120,000 a year are needed, two for each toy robot. The ear is the knob by which a child from 12 months turns the robot's eyes, endlessly and in clicks.

Positions are along the ear axis from the middle of the head.
- The head's side wall has a round opening of 35.5 mm diameter. Behind it is a recess of 41 mm diameter, whose outer face is at 54.7 mm.
- The head's flank is at 59.8 mm. The knob must stand out far enough to be gripped, and stay within 90 mm.
- A flat bar, 9 x 4 mm with 0.8 mm corners, comes from inside and ends at 56 mm. The ear turns it.
- An eye drum on the same bar has its hub end at 41 mm; the ear keeps it from sliding outward.
- A 70 N pull must not bring the ear out. Nothing loose may fit a 31.7 mm cylinder.
- The ear is fitted before the head is closed.

Since the ear goes in before the head closes, a flange can hold it: 40 mm across behind a 35.5 mm opening, an overlap of 2.2 mm all round and 2 mm thick. That needs no glue or screw to resist the pull, and a 40 mm flange cannot enter the small-parts cylinder.

Outside, a round knob about 34 mm across stands some 8 mm off the head at its rim, and a smaller cap brings the end to 71 mm. Edges are rounded for small hands.

The knob is hollow with 2.2 mm walls. A hub down the middle reaches inward to 41.2 mm, where it stops the drum with 0.2 mm of play. Its flat socket has 0.25 mm a side at the mouth and about 0.12 at the bar's end, so the bar enters easily and then sits closer.

White ABS, moulded along the axis, draws the whole shape with two mould halves. The gate is on the flange, inside the head.

CAD program (CadQuery, mm):

```python
"""Ear."""

import cadquery as cq

EAR_R, EAR_RIM_X, EAR_CAP_R, EAR_TIP_X, EAR_WALL = 17.3, 67.6, 12.4, 71, 2.2
DRUM_HUB_X = 41
BAR_W = 9
BAR_T = 4
EAR_FLANGE_R, EAR_FLANGE_X = 20, (52.6, 54.6)


def turned(profile):
    """A body of revolution from corners (radius, place along x, rounding)."""
    points = [(x, r) for r, x, *_ in profile]
    face = cq.Sketch().polygon(points + points[:1])
    for r, x, *bend in profile:
        if bend:
            corner = cq.selectors.NearestToPointSelector((x, r, 0))
            face = face.vertices(corner).fillet(bend[0]).reset()
    return cq.Workplane("XY").placeSketch(face).revolve(360, (0, 0, 0), (1, 0, 0))


def bar_outline(grow):
    """The eye shaft's section, grown for a socket or for the hub round it."""
    return cq.Sketch().rect(BAR_T + 2 * grow, BAR_W + 2 * grow).vertices().fillet(0.8 + grow).reset()


def ear_skin():
    """The left ear, along x."""
    x0, x1 = EAR_FLANGE_X
    return turned([(0, x0), (EAR_FLANGE_R, x0), (EAR_FLANGE_R - 0.05, x1), (EAR_R + 0.1, x1), (EAR_R - 0.4, EAR_RIM_X, 2.4), (EAR_CAP_R, EAR_RIM_X + 0.4, 0.6),
                   (EAR_CAP_R - 1.2, EAR_TIP_X - 1, 2), (4, EAR_TIP_X, 30), (0, EAR_TIP_X)])


def ear_hub():
    """A rib that has its outline at the tip and thickens toward the root."""
    tip, root = DRUM_HUB_X + 0.2, EAR_TIP_X - 1.5
    return cq.Workplane("YZ", origin=(tip, 0, 0)).placeSketch(bar_outline(1.6)).extrude(root - tip, taper=-0.6)


def ear_socket():
    start, end = DRUM_HUB_X + 0.2, EAR_TIP_X - EAR_WALL - 0.5
    return cq.Workplane("YZ", origin=(start, 0, 0)).placeSketch(bar_outline(0.2 + 0.05)).extrude(end - start, taper=0.5)


def ear_room():
    return turned([(0, EAR_FLANGE_X[0]), (EAR_R - EAR_WALL + 0.1, EAR_FLANGE_X[0]), (EAR_R - EAR_WALL - 0.4, EAR_RIM_X - EAR_WALL, 1), (EAR_CAP_R - 1.6, EAR_RIM_X - EAR_WALL + 0.4),
                   (EAR_CAP_R - 3.2, EAR_TIP_X - EAR_WALL - 0.7), (0, EAR_TIP_X - EAR_WALL)])


result = ear_skin().cut(ear_room()).union(ear_hub()).cut(ear_socket())
```
